A C14 mains plug needs a rigid front that holds three pins and surrounds them. Distances run back from its rim.

1. Recess: 24.25 x 16.3 mm, 17 mm deep, two corners chamfered 5 mm on the earth side.
2. Pins: 2 x 4 mm blades at x ±7, z -2 and x 0, z +2. Each has a 5.2 mm flange from 18 to 19 mm and a 3.2 mm barrel behind it. From 25 mm back the barrels are crimped and must stand free.
3. A soft PVC handle, 25.6 x 17.6 mm outside, is moulded on behind 20 mm in two shots. PVC does not bond to hard plastics.
4. The handle must stay on under 133 N straight back, and under 1.3 Nm sideways at 60 °C.
5. At least 5 mm along the seam from a barrel to the hand.
6. The outlet leaves 31 x 23 mm.
7. Pins reach 70 °C.
8. 500,000 a year.

Pins at 70 °C and a thin wall call for a stiff, heat-resistant plastic: glass-filled PBT, V0 grade, moulded round the three pins. The walls are near 2 mm, with 0.5° of draft, and the recess has its nominal size at half depth.

As the handle will not bond, it has to be locked on. A spigot of 22.4 x 14.4 mm runs back to 24 mm, with a groove 2 mm long and 0.8 mm deep behind the shroud. The groove takes the straight pull, but a soft rim could roll out of it sideways. Three pockets between the pins therefore open into the groove through keyholes, two 3 mm wide above and one 6 mm wide below. PVC passing through them hooks behind the spigot's bead.

The spigot also lengthens the seam: 2.6 + 4 + 0.8 + 2.4 mm, over 9 mm from barrel to hand. Groove and keyholes need two slides; all else draws along the pins.

The model, in CadQuery:

```python
"""C14 shroud."""

from math import radians, tan
import cadquery as cq

POLE_PITCH, EARTH_OFFSET = 14, 4
POLES = {"Line": (POLE_PITCH / 2, -EARTH_OFFSET / 2), "Neutral": (-POLE_PITCH / 2, -EARTH_OFFSET / 2), "Earth": (0, EARTH_OFFSET / 2)}
RECESS, RECESS_L, RECESS_R, LEAD_IN = (24.25, 16.3, 5), 17, 2.6, 0.4
BLADE_T, BLADE_W = 2, 4
DRAFT, PVC_DRAFT = 0.5, 1
KEY_R = 1.2
RIM_R = 0.5
SHROUD, SHROUD_L, SHROUD_R = (28.2, 20.2, 6), 20, 4.4
SPIGOT, SPIGOT_END, SPIGOT_R = (22.4, 14.4, 4.3), 24, 3  # carries the seam 9 mm round from a live pin to the hand
GROOVE_L, GROOVE_DEPTH = 2, 0.8  # round the spigot; the grip's rim locks in it
CORING_D, CORING_L, CORING_LOW, CORING_HIGH = 3.6, 7.4, -3, (5.3, 2.7)  # pockets between the pins
KEYHOLE_HIGH, KEYHOLE_LOW = 3, 6  # widths of the holes from these pockets out to the groove
FLANGE_D, FLANGE_L, FLANGE_Y = 5.2, 1, 18
BARREL_D = 3.2
BARREL_Y = SPIGOT_END + 1  # it stands free of the shroud, for the crimp die


def forward(y):
    """A cross plane that looks toward the mating face."""
    return cq.Workplane("XZ", origin=(0, y, 0))


def rearward(y):
    """A cross plane that looks toward the cord."""
    return cq.Workplane(cq.Plane(origin=(0, y, 0), xDir=(-1, 0, 0), normal=(0, 1, 0)))


def both_sides(*right):
    """The corners of a symmetric outline, from its right half."""
    return [*right, *[(-x, z) for x, z in reversed(right)]]


def keyed(workplane, size, corner_r, side_draft=0, grow=0):
    """The six-sided section; side_draft leans its sides in from the parting line."""
    w, h, key = size[0] / 2 + grow, size[1] / 2 + grow, size[2]
    lean, parting = tan(radians(side_draft)), [(w, 0)] if side_draft else []
    corners = both_sides((w - h * lean, -h), *parting, (w - (h - key) * lean, h - key), (w - key, h))
    outline = cq.Wire.makePolygon([cq.Vector(x, z, 0) for x, z in corners], close=True)
    section = cq.Face.makeFromWires(outline)
    section = section.fillet2D(KEY_R, [v for v in section.Vertices() if v.Center().y > 1])
    section = section.fillet2D(corner_r, [v for v in section.Vertices() if v.Center().y < -h + 0.001])
    return workplane.newObject([section.outerWire().moved(cq.Location(workplane.plane))]).toPending()


def pins():
    """Line, neutral and earth pin in their places: the mirror image of the C13."""
    places = [(-x, z) for x, z in POLES.values()]
    blades = forward(FLANGE_Y).pushPoints(places).rect(BLADE_T, BLADE_W).extrude(FLANGE_Y)
    flanges = forward(FLANGE_Y + FLANGE_L).pushPoints(places).circle(FLANGE_D / 2).extrude(FLANGE_L)
    barrels = forward(BARREL_Y).pushPoints(places).circle(BARREL_D / 2).extrude(BARREL_Y - FLANGE_Y)
    return blades, flanges, barrels


def recess():
    """IEC 60320 C14; it has the standard's size at half depth."""
    grow = RECESS_L / 2 * tan(radians(DRAFT))
    return keyed(rearward(0), RECESS, RECESS_R, grow=grow).extrude(RECESS_L, taper=DRAFT)


def coring():
    """Three pockets in the spigot, which the premould fills."""
    return (
        forward(SPIGOT_END)
        .pushPoints([(0, CORING_LOW)])
        .slot2D(CORING_L, CORING_D)
        .pushPoints(both_sides(CORING_HIGH))
        .circle(CORING_D / 2)
        .extrude(SPIGOT_END - SHROUD_L, taper=DRAFT)
    )


def groove_root():
    return keyed(rearward(SHROUD_L), SPIGOT, SPIGOT_R - GROOVE_DEPTH, PVC_DRAFT, -GROOVE_DEPTH).extrude(GROOVE_L)


def keyholes():
    """The premould hooks behind the spigot's bead through these and fuses to the grip's rim, which then can't roll out of its groove."""
    return (
        rearward(SHROUD_L)
        .pushPoints([(x, z + SPIGOT[1] / 2) for x, z in both_sides(CORING_HIGH)])
        .rect(KEYHOLE_HIGH, SPIGOT[1])
        .pushPoints([(0, CORING_LOW - SPIGOT[1] / 2)])
        .rect(KEYHOLE_LOW, SPIGOT[1])
        .extrude(GROOVE_L)
    )


def shroud_form():
    """The shroud round the recess, its floor, and the grooved spigot behind it."""
    shroud = (
        keyed(forward(SHROUD_L), SHROUD, SHROUD_R)
        .extrude(SHROUD_L, taper=DRAFT)
        .faces("<Y")
        .edges()
        .fillet(RIM_R)
        .cut(recess())
    )
    mouth = shroud.faces("<Y").val().innerWires()[0]
    shroud = shroud.newObject(mouth.Edges()).chamfer(LEAD_IN)
    spigot = keyed(forward(SPIGOT_END), SPIGOT, SPIGOT_R).extrude(SPIGOT_END - SHROUD_L - GROOVE_L)
    return shroud.union(groove_root().cut(keyholes())).union(spigot).cut(coring())


shroud = shroud_form()
for piece in pins():
    shroud = shroud.cut(piece)

result = shroud
```
